This plate joins the stage frame of a hand-operated mask aligner: slides and two uprights stand on it. Datum: centre of the underside, x right, y back. 30 a year.

- Below: a flat foot plate with M6 threads at (±71, ±40) and 6 mm dowels at (±90, -20), standing 6 mm up.
- Above: two uprights, 20 mm thick, at x = ±110, each with M6 threads at y = 45 and 95, and 6 mm dowels at y = 59 and 81 reaching 6 mm down.
- Above: a slide's base, held by M4 screws at (±33, ±33), and its guides, held by M3 screws at x = ±47.5, y = ±20 and ±60. Screws enter 5.5 to 6 mm.
- The slide's table passes 0.5 mm over the plate.
- A hand drive's bracket, 28 mm wide, stands on the centreline, forward of y = -95.
- A 100 N push on an upright pulls 200 N on its rear bolt.
- Room: 258 x 230 x 14 mm. Clean-room air.

The table passing 0.5 mm overhead decides most of this plate: nothing may stand proud of the top. The four bolts to the foot plate therefore sink 6.5 mm into it. The uprights are bolted from underneath, with their heads sunk the same way so that the plate still lies flat on the foot.

At 11 mm thick, 4.5 mm stays under each M6 head, ample for 200 N. The M4 and M3 holes are tapped right through, which gives the screws their full entry and leaves no blind threads to clean.

The two lower dowels get a 6 mm hole and a slot, 6.04 x 7 mm, that points at the hole. The pair then locates without fighting over its spacing. The uprights' dowel holes go through.

The plate is milled from aluminium 6061-T6, 240 x 222 mm, and anodised black against stray light. A notch 48 mm wide, cut back to y = -87 with 6 mm corners, clears the hand drive.

The part in build123d (millimetres):

```python
"""Bed plate."""

from build123d import *

UP = (0, 0, 1)
DOWN = (0, 0, -1)
RIGHT = (1, 0, 0)
CUT = Mode.SUBTRACT
CLEAR = {2: 2.4, 2.5: 2.9, 3: 3.4, 4: 4.5, 5: 5.5, 6: 6.6, 8: 9}  # ISO 273 medium
HEAD_BORE = {3: 6, 4: 8, 5: 10, 6: 11, 8: 15}
SINK = {3: 3.5, 4: 4.5, 5: 5.5, 6: 6.5, 8: 9}  # a cap screw's head lies just under the face
RUN = 0.04


def grid(xs, ys, zs):
    return [(x, y, z) for x in xs for y in ys for z in zs]


def both(v):
    return (-v, v)


def level(points, z):
    return [(p[0], p[1], z) for p in points]


def at(point, way=UP):
    return Location(Plane(point, z_dir=way))


FRAME_D = 230
NOTCH_W, NOTCH_Y = 48, -87
BED_W, BED_D, BED_T = 240, 222, 11
CHEEK_T = 20
CHEEK_X = (BED_W - CHEEK_T) / 2
BED_BOLTS = grid(both(71), both(40), [0])
CHEEK_BOLT_Y = (45, 95)
BED_DOWELS = grid(both(90), [-20], [0])
CHEEK_DOWEL_Y = (59, 81)
DOWEL_SLOT_W, DOWEL_SLOT_L = 6 + RUN, 7  # the second lower dowel stands in a slot that points at the first
GUIDE_X = 53
GUIDE_HOLE_X = 5.5
GUIDE_HOLES = (-60, -20, 20, 60)
SADDLE_BOLTS = grid(both(33), both(33), [0])


def block(x, y, z, mode=Mode.ADD):
    """A box between limits; a single size lies evenly about 0."""
    x, y, z = (sorted(s) if isinstance(s, tuple) else both(s / 2) for s in (x, y, z))
    with Locations((x[0], y[0], z[0])):
        Box(x[1] - x[0], y[1] - y[0], z[1] - z[0], align=Align.MIN, mode=mode)


def drill(d, depth, points, way=UP):
    """Holes into a face that looks along way."""
    with Locations(*[at(p, way) for p in points]):
        Cylinder(d / 2, depth, align=(Align.CENTER, Align.CENTER, Align.MAX), mode=CUT)


def counterbore(thread, depth, points, way=UP, head=None):
    drill(CLEAR[thread], depth, points, way)
    drill(HEAD_BORE[thread], head or SINK[thread], points, way)


def dowel_seats(depth, points, way=UP):
    """A hole and a slot for two dowels that stand in a row along x."""
    drill(6, depth, points[:1], way)
    with BuildSketch(Plane(points[1], RIGHT, way)) as seat:
        SlotOverall(DOWEL_SLOT_L, DOWEL_SLOT_W)
    extrude(seat.sketch, -depth, mode=CUT)


def outline(points, plane=Plane.XY, radius=0):
    turn = sum(a[0] * b[1] - b[0] * a[1] for a, b in zip(points, [*points[1:], points[0]]))
    with BuildSketch(plane) as sketch:
        Polygon(*(points if turn > 0 else points[::-1]), align=None)
        if radius:
            fillet(sketch.vertices(), radius)
    return sketch.sketch


def panel(x, y, plane=Plane.XY, radius=0):
    x, y = (s if isinstance(s, tuple) else both(s / 2) for s in (x, y))
    return outline([(x[0], y[0]), (x[1], y[0]), (x[1], y[1]), (x[0], y[1])], plane, radius)


with BuildPart() as bed:
    block(BED_W, BED_D, (0, BED_T))
    extrude(panel(NOTCH_W, (-FRAME_D, NOTCH_Y), radius=6), BED_T, mode=CUT)
    counterbore(6, BED_T, level(BED_BOLTS, BED_T))
    counterbore(6, BED_T, grid(both(CHEEK_X), CHEEK_BOLT_Y, [0]), DOWN)
    dowel_seats(7.5, BED_DOWELS, DOWN)
    drill(6, BED_T, grid(both(CHEEK_X), CHEEK_DOWEL_Y, [BED_T]))
    drill(4, BED_T, level(SADDLE_BOLTS, BED_T))
    drill(3, BED_T, grid(both(GUIDE_X - GUIDE_HOLE_X), GUIDE_HOLES, [BED_T]))

result = bed.part
```
